The deck carries battery, compressor and main breaker in a robot. Datum: X outward from the ball lane's side, Y rearward from the centre axle, height from the supports' tops.

Supports:
- Wheel cover from X 140, with a 5 mm rivet hole at 149/102 and an M5 hole at 236/102, whose bolt also holds the outer rail under the cover; rear rail from Y 355, with a 5 mm rivet hole at 27/398.
- The lane's side, upright, with 4 mm rivet holes at Y 50 and 120, 30 mm up.

Carried:
- Battery 76 x 181 mm, 5.8 kg, centred at 99/290.5, with a 25 mm strap round it at Y 300. Four M5 studs for its collar at 88/188, 50/300, 103/398 and 149/254.
- Compressor, 1.1 kg: M4 at X 29 and 69, Y 90 and 180.
- Breaker: M5 at 187/102 and 206/152.
- Bracket for the battery's plug: 5 mm rivets at 187/178 and 206/178, through the wheel cover too.

Keep clear:
- Gearbox, X 93 to 134, up to Y 62.
- Wheels, X 169 to 196, up to Y 45 and from Y 246 to 344.

Knocks reach 3 g. Hands touch the edges. One a year.

The supports are level, so the deck is one flat sheet with a single flange, 38 mm high, turned up against the lane's side for the two rivets.

The battery sets the thickness. Suppose the sheet only spans the 210 mm from the flange's end to the rear rail: 57 N spread over it gives 1.5 N m. In 2 mm sheet, across its most cut-away strip, that is about 35 MPa, and 105 at 3 g. 5052-H32 stands that, and the wheel cover's edge helps.

The outline steps back round the gearbox and both wheels. Between the wheels it reaches out over the cover to carry the breaker. Rounded windows save weight where nothing is bolted.

Two slots of 2.4 x 29 mm beside the battery let the strap pass under the deck, so it pulls the battery straight down.

The sheet is laser-cut and folded, and the router breaks the edges of both faces.

The model, in FreeCAD:

```python
"""Battery deck.

The origin is on the floor in the robot's middle, under the centre axle: x is the brief's X + 100, y its Y, and z its height + 138.
"""

import math
import FreeCAD as App
import Part
from FreeCAD import Vector

THIN = 2
THICK = 3
BEND_R = {THIN: 2, THICK: 4}
SIDES = (1, -1)  # left, right
CLEAR = {4: 4.5, 5: 5.5, 6: 6.6}
RIVET_HOLE = {4: 4.1, 5: 5.1}

FRAME_X = 346
RAIL_TOP = 135
DECK = RAIL_TOP + THICK
GRID = 25.4
INNER_ROW = 249
OUTER_ROW = 336
EDGE_BOLT_Y = 398
COVER_ROWS, COVER_BOLTS = (287, 306), (4 * GRID, 13 * GRID)  # the outer rail is bolted, and comes off for a belt or a wheel
LANE_IN = 97
LANE_OUT = LANE_IN + THICK
DECK_RIVETS = [(50, 168), (120, 168)]
BATTERY = (199, 290.5)
BATTERY_SIZE = (76, 181, 167)
DECK_WINDOWS = [(BATTERY[0], 248, 50, 60), (BATTERY[0], 343, 50, 40), (128, 290, 28, 180), (149, 135, 50, 66)]  # x, y, width, length
STRAP_Y = 300
STRAP_W = 25
STRAP_T = 1.2
COLLAR_STUDS = [(188, 188, 0), (150, 300, 0), (8 * GRID, EDGE_BOLT_Y, THICK), (INNER_ROW, 10 * GRID, 2 * THICK)]  # x, y, metal under the deck
PLUG_RIVET_Y = 7 * GRID
BREAKER_BOLTS = [(COVER_ROWS[0], 4 * GRID), (COVER_ROWS[1], 6 * GRID)]
COMPRESSOR_BOLTS = [(149 + s * 20, y) for s in SIDES for y in (90, 180)]


def outline(points):
    """A face through corners (u, v) or (u, v, radius), on the deck's underside."""
    corners, edges = [], []
    for k, (u, v, *radius) in enumerate(points):
        here = Vector(u, v, DECK)
        if radius and radius[0]:
            r = radius[0]
            back, ahead = ((Vector(*points[j % len(points)][:2], DECK) - here).normalize() for j in (k - 1, k + 1))
            half = back.getAngle(ahead) / 2
            middle = (back + ahead).normalize()
            corners.append([here + back * (r / math.tan(half)), here + middle * (r / math.sin(half) - r), here + ahead * (r / math.tan(half))])
        else:
            corners.append([here])
    for corner, following in zip(corners, corners[1:] + corners[:1]):
        if len(corner) == 3:
            edges.append(Part.Arc(*corner).toShape())
        if (following[0] - corner[-1]).Length > 1e-5:
            edges.append(Part.LineSegment(corner[-1], following[0]).toShape())
    return Part.Face(Part.Wire(edges))


def window(x, y, wide, long, r):
    """A cutter for a rounded rectangular opening centred on (x, y)."""
    u, v = wide / 2, long / 2
    corners = [(x - u, y - v, r), (x + u, y - v, r), (x + u, y + v, r), (x - u, y + v, r)]
    return outline(corners).extrude(Vector(0, 0, THIN))


def circles(points, d):
    """Cutters for round holes through the deck."""
    return [Part.makeCylinder(d / 2, THIN, Vector(x, y, DECK)) for x, y in points]


def make_flange(x, y_start, y_end, height, thick):
    """A flange folded up from the deck's edge at x. Height is over the plate's outer face."""
    inner = BEND_R[thick]
    outer = inner + thick
    centre = Vector(x, y_start, DECK + outer)
    diagonal = Vector(-1, 0, -1).normalize()
    top = DECK + height
    a = Vector(x, y_start, DECK)
    b = Vector(x - outer, y_start, DECK + outer)
    c = Vector(x - outer, y_start, top)
    d = Vector(x - inner, y_start, top)
    e = Vector(x - inner, y_start, DECK + outer)
    f = Vector(x, y_start, DECK + thick)
    section = Part.Wire([
        Part.Arc(a, centre + diagonal * outer, b).toShape(),
        Part.LineSegment(b, c).toShape(),
        Part.LineSegment(c, d).toShape(),
        Part.LineSegment(d, e).toShape(),
        Part.Arc(e, centre + diagonal * inner, f).toShape(),
        Part.LineSegment(f, a).toShape(),
    ])
    return Part.Face(section).extrude(Vector(0, y_end - y_start, 0))


def make_battery_deck():
    inside = LANE_OUT + 2 * THIN
    plate = outline([(inside, 32), (180, 32, 3), (180, 80, 3), (FRAME_X, 80, 3), (FRAME_X, 208, 3), (260, 208, 3), (260, 266, 3), (243, 272, 3), (243, 384, 3), (230, 384, 3), (230, 408, 3), (inside, 408, 3)]).extrude(Vector(0, 0, THIN))

    cutters = circles([(INNER_ROW, COVER_BOLTS[0])] + [(x, PLUG_RIVET_Y) for x in COVER_ROWS] + [(5 * GRID, EDGE_BOLT_Y)], RIVET_HOLE[5])
    cutters += circles([stud[:2] for stud in COLLAR_STUDS] + BREAKER_BOLTS + [(OUTER_ROW, COVER_BOLTS[0])], CLEAR[5])
    cutters += circles(COMPRESSOR_BOLTS, CLEAR[4])
    for x, y, wide, long in DECK_WINDOWS:
        cutters.append(window(x, y, wide, long, 10))
    for s in SIDES:  # slots for the strap
        cutters.append(window(BATTERY[0] + s * (BATTERY_SIZE[0] + STRAP_T) / 2, STRAP_Y, 2 * STRAP_T, STRAP_W + 4, 1))
    for y, z in DECK_RIVETS:
        cutters.append(Part.makeCylinder(RIVET_HOLE[4] / 2, THIN, Vector(LANE_OUT, y, z), Vector(1, 0, 0)))

    deck = plate.fuse(make_flange(inside, 35, 145, 38, THIN))
    return deck.cut(cutters).removeSplitter()


result = make_battery_deck()
Part.show(result)
```
